Two upright walls, 400 a year, close the lift bay of a 1.5 t jacking robot across its width, between side walls at y = ±360 mm. Heights count from the floor, and y is given for the front wall; the rear one stands turned half round, so there every y changes sign: the base plate's top is at 29.8 with 40.6 mm slots at y = -300, -20 and 110, and the lift platform, 212.9 at its lowest working height, must be stopped by the wall 2 mm below that, near the middle, with up to 16.5 kN shared by both walls. Either wall must accept a lift motor bracket (four M6 at y = -92 and -28, 64 and 90 high), chain rails (M5 at y = ±90 and ±180, 101.9 high), a switch bracket (M4 at y = 299 and 325, 185 high) and a cable duct (M4 at y = 0 and ±240, 143 high), and pass cables at y = -300, 0 and 165, 178 high.

Its top edge is the lift's lower stop, so the height is settled first: 210.9 mm over the floor. The wall is 4.76 mm S355, laser-cut, so that edge and all holes come from one cut, and only the M4 threads are added afterwards.

Both walls are the same part and carry every hole, though each uses only some. One drawing and one stock item are worth a few spare holes. Bracket and rail screws pass through clearance holes; the light switch bracket and duct go into M4 threads in the plate.

Three tabs set off the middle fit the base plate. Cables pass through 80 x 38 mm slots, and three windows 70 mm high lighten the lower half.

The weak place is the strip above the middle cable slot. It is 14 mm deep, and the platform lands just there. A laden landing has to be tested.

The part in build123d (millimetres):

```python
"""Cross wall."""

from build123d import *

PLATE_5 = 4.76
PLATE_6 = 6.35
PLATE_13 = 12.7
PLATE_16 = 15.88
PLATE_19 = 19.05
CLEAR = {3: 3.4, 4: 4.5, 5: 5.5, 6: 6.6, 8: 9, 10: 11, 12: 13.5}


def corners_of(x, y, about=(0, 0)):
    """The four corners of a rectangle, anticlockwise."""
    return [(about[0] + i * x, about[1] + j * y) for i, j in ((1, 1), (-1, 1), (-1, -1), (1, -1))]


FLOOR_GAP = 25
ROBOT_TOP = 315
BASE = PLATE_5
BASE_TOP = FLOOR_GAP + BASE
GIRDER_Y = 360
WALL = PLATE_5
TAB = 40
WINDOW_R = 16
CROSS_TABS = (-300, -20, 110)
CROSS_WINDOWS = [(side * 275, 85, 110, 70) for side in (-1, 1)] + [(15, 85, 56, 70)]
GROMMET = (80, 38)
GROMMET_Z = 178
CROSS_GROMMETS = (-300, 0, 165)
DUCT_HOLES = [(y, 143) for y in (-240, 0, 240)]
SEAT_DEEP = 1.5
PLATE_Z = ROBOT_TOP - PLATE_13
RING_HIGH = 56
SPACER_Z = PLATE_Z - PLATE_19
RING_Z = SPACER_Z - RING_HIGH
CARRIER_TOP = RING_Z + SEAT_DEEP
CARRIER_Z = CARRIER_TOP - PLATE_16
OVERRUN = 2
CROSS_TOP = CARRIER_Z - OVERRUN
JACK_X = 150
BEARING_WIDE = 14
SEAT_HIGH = 13
SPROCKET_FACE = 7.2
SPROCKET_LONG = 30
PAD_SEAT = 1.6
PAD_TOP = BASE_TOP + PLATE_6 - PAD_SEAT
BEARING_Z = PAD_TOP + SEAT_HIGH
SPROCKET_Z = BEARING_Z + 2 * BEARING_WIDE
CHAIN_Z = SPROCKET_Z + SPROCKET_LONG - SPROCKET_FACE / 2
LIFT_MOTOR_AT = (JACK_X, -60)
BRACKET_HOLES = corners_of(32, 13, (0, 77))
CHAIN_GUIDE_Y = 135
CHAIN_GUIDE_HOLES = [(-45, 0), (45, 0)]
SWITCH_Y = 312
SWITCH_BRACKET_Z = 172
SWITCH_BRACKET_HOLES = [(-13, 13), (13, 13)]


def holes(points, d, z=0, depth=None):
    """Holes along z: right through, or so deep from the face at z."""
    with Locations(*[(x, y, z) for x, y in points]):
        Hole(d / 2, depth)


def wall(points, tabs, windows, grommets=()):
    """Outline of an upright frame wall, x along it and y the height, with tabs that drop into the base plate."""
    with BuildSketch() as sketch:
        Polygon(*points, align=None)
        with Locations(*[(x, BASE_TOP) for x in tabs]):
            Rectangle(TAB, BASE - 1, align=(Align.CENTER, Align.MAX))
        for x, z, length, height in windows:
            with Locations((x, z)):
                RectangleRounded(length, height, WINDOW_R, mode=Mode.SUBTRACT)
        for x in grommets:
            with Locations((x, GROMMET_Z)):
                SlotOverall(*GROMMET, mode=Mode.SUBTRACT)
    return sketch.sketch


def around(centres, offsets):
    """A pattern of points repeated at several places."""
    return [(x + dx, y + dy) for x, y in centres for dx, dy in offsets]


with BuildPart() as cross:
    extrude(wall([(-GIRDER_Y, BASE_TOP), (GIRDER_Y, BASE_TOP), (GIRDER_Y, CROSS_TOP), (-GIRDER_Y, CROSS_TOP)], CROSS_TABS, CROSS_WINDOWS, CROSS_GROMMETS), amount=WALL)
    holes(around([(LIFT_MOTOR_AT[1], 0)], BRACKET_HOLES), CLEAR[6])
    holes(around([(-CHAIN_GUIDE_Y, CHAIN_Z), (CHAIN_GUIDE_Y, CHAIN_Z)], CHAIN_GUIDE_HOLES), CLEAR[5])
    holes(around([(SWITCH_Y, SWITCH_BRACKET_Z)], SWITCH_BRACKET_HOLES) + DUCT_HOLES, 4)

result = cross.part
```
